Fixed axles carry the track wheels of a mower that works in mud. Eight go into each machine, so 2,400 a year. Positions are from the wheel's middle.
- Two bearings with 20 mm bores sit at 26 to 40 mm on each side. The space between them is to be greased from outside without taking the wheel off.
- The walls' outer faces are 65 mm to each side. Each takes a 3 mm washer and an M20 lock nut 24 mm high, tightened to 120 N m.
- The grease nipple has an M8 thread.
- A spacer round the axle has grease holes 22 mm from the middle.
- The worst wheel carries 6.7 kN, with supports that begin 60 mm from the middle.

Clamping and bending add up here, so I take C45, turned between collet and centre and zinc-plated. The nuts pull about 120 / (0.2 x 0.02) = 30 kN, which is 144 MPa in the drilled thread and 108 MPa in the shank. There the wheel adds 3,350 x 27 / 772 mm³ = 117 MPa.

The shank is 19.97 mm, so the bearings slide on by hand. It is 184 mm long, which ends it flush with both nuts, and both ends carry M20 threads.

A 6.8 mm hole runs 74 mm in from one end, opened for the M8 nipple. It stops just past a single 3 mm cross hole, 22 mm from the middle. Grease therefore comes out between the bearings, and the other half of the axle stays solid.

CAD program (CadQuery, mm):

```python
"""Axle. M20 at both ends, with a grease way from the outer end to the room between the bearings."""

import cadquery as cq

AXLE_D = 20
AXLE_L = 184
AXLE_FIT = 0.03
GREASE_D, GREASE_DEPTH, GREASE_PORT = 6.8, 74, 22

axle = (
    cq.Workplane("XY")
    .cylinder(AXLE_L, (AXLE_D - AXLE_FIT) / 2)
    .edges("%CIRCLE")
    .chamfer(1.5)
    .faces(">Z")
    .workplane()
    .cboreHole(GREASE_D, 8, 10, GREASE_DEPTH)
)
port = cq.Workplane("YZ", origin=(0, 0, GREASE_PORT)).circle(3 / 2).extrude(12)

result = axle.cut(port)
```
